- Soft end of a prosthetic finger, which grips against a thumb pad.
- Datum: the end face of the finger's sleeve, 11 mm across, on its axis.
- A flat steel core stands 9 mm out of the sleeve, centred. It is 3.04 mm thick, and tapers from 5.5 mm wide to a round end 4 mm wide.
- The thumb's flat pad touches the round end 13.2 mm out, in the plane of the core's width, 3 mm from the axis. It presses there at 30° to the axis.
- Steady pinch about 13 N; held objects must not slip.
- When the open hand is let go, a blow estimated at up to 320 N lands there.
- Skin contact, damp, 0 to 40 °C.
- Two per arm, all alike: 120 a year.

Grip and cushioning both call for rubber. As every tip is the same, one two-part mould serves them all.

The tip is 12 mm across, straight for 8 mm and then half-round, 14 mm long in all. The radius puts its round end exactly where the thumb arrives. At the base it stands 0.5 mm proud of the sleeve all round.

Rubber alone would fold under the blow, so the steel core stays inside and takes it. The socket follows the core with 0.05 mm clearance a side, for glue. About 4.9 mm of rubber lies between core and thumb, and 5 mm beyond the core's end. The socket's taper in width helps the tip off the mould's core pin.

How far this thickness softens the blow depends on the rubber's hardness, which I would settle by test.

The model, in build123d:

```python
"""Finger tip."""

import math
from build123d import *

def sin(angle):
    return math.sin(math.radians(angle))


def cos(angle):
    return math.cos(math.radians(angle))


def polar(radius, angle, about=(0, 0)):
    return about[0] + radius * cos(angle), about[1] + radius * sin(angle)


def heading(a, b):
    return math.degrees(math.atan2(b[1] - a[1], b[0] - a[0]))


SLIP = 0.1
CORE_T = 3.04
FINGER_WIDTH = 5.5
TIP_D, TIP_STRAIGHT = 12, 8
PEG_LENGTH, PEG_END = 9, 4  # the steel core runs on into the rubber tip, and takes the blow when the hand snaps shut
ON_BASE = (Align.CENTER, Align.CENTER, Align.MIN)


def rod(d, z0, z1, mode=Mode.ADD):
    with Locations((0, 0, z0)):
        Cylinder(d / 2, z1 - z0, align=ON_BASE, mode=mode)


def rims(part, *circles):
    """The round edges about the z axis with these (diameter, z)."""
    return [e for e in part.edges().filter_by(GeomType.CIRCLE) if any(abs(2 * e.radius - d) < 1e-4 and (e.arc_center - Vector(0, 0, z)).length < 1e-4 for d, z in circles)]


def belt(*discs):
    """A face whose edge runs anticlockwise round the discs (x, y, radius): radius 0 is a corner, a negative one a hollow."""
    lines = []
    for a, b in zip(discs, discs[1:] + discs[:1]):
        outward = heading(a, b) - math.degrees(math.acos((a[2] - b[2]) / math.dist(a[:2], b[:2])))
        lines.append((Vector(polar(a[2], outward, a)), Vector(polar(b[2], outward, b))))
    edges = []
    for (start, end), (onward, _) in zip(lines, lines[1:] + lines[:1]):
        edges.append(Edge.make_line(start, end))
        if (onward - end).length > 1e-6:
            edges.append(Edge.make_tangent_arc(end, end - start, onward))
    return Face(Wire(edges))


def flat(face, t, plane=Location(), mode=Mode.ADD):
    add(Solid.extrude(face, (0, 0, t)).moved(plane), mode=mode)


def core_peg(margin=0):
    """The tapered end of a core, from where it leaves its sleeve."""
    return belt((0, 0, FINGER_WIDTH / 2 + margin), (PEG_LENGTH - PEG_END / 2, 0, PEG_END / 2 + margin))


def tip_socket(offset=0):
    """The room in a rubber tip for the core's end, which lies so far beside its axis."""
    with BuildPart() as socket:
        flat(core_peg(SLIP / 2), CORE_T + SLIP, Plane((0, -offset - (CORE_T + SLIP) / 2, 0), x_dir=(0, 0, 1), z_dir=(0, 1, 0)).location)
    return socket.part


offset = 0

with BuildPart() as tip:
    rod(TIP_D, 0, TIP_STRAIGHT + TIP_D / 2)
    fillet(rims(tip, (TIP_D, TIP_STRAIGHT + TIP_D / 2)), TIP_D / 2 - 0.01)
    add(tip_socket(offset), mode=Mode.SUBTRACT)

result = tip.part
```
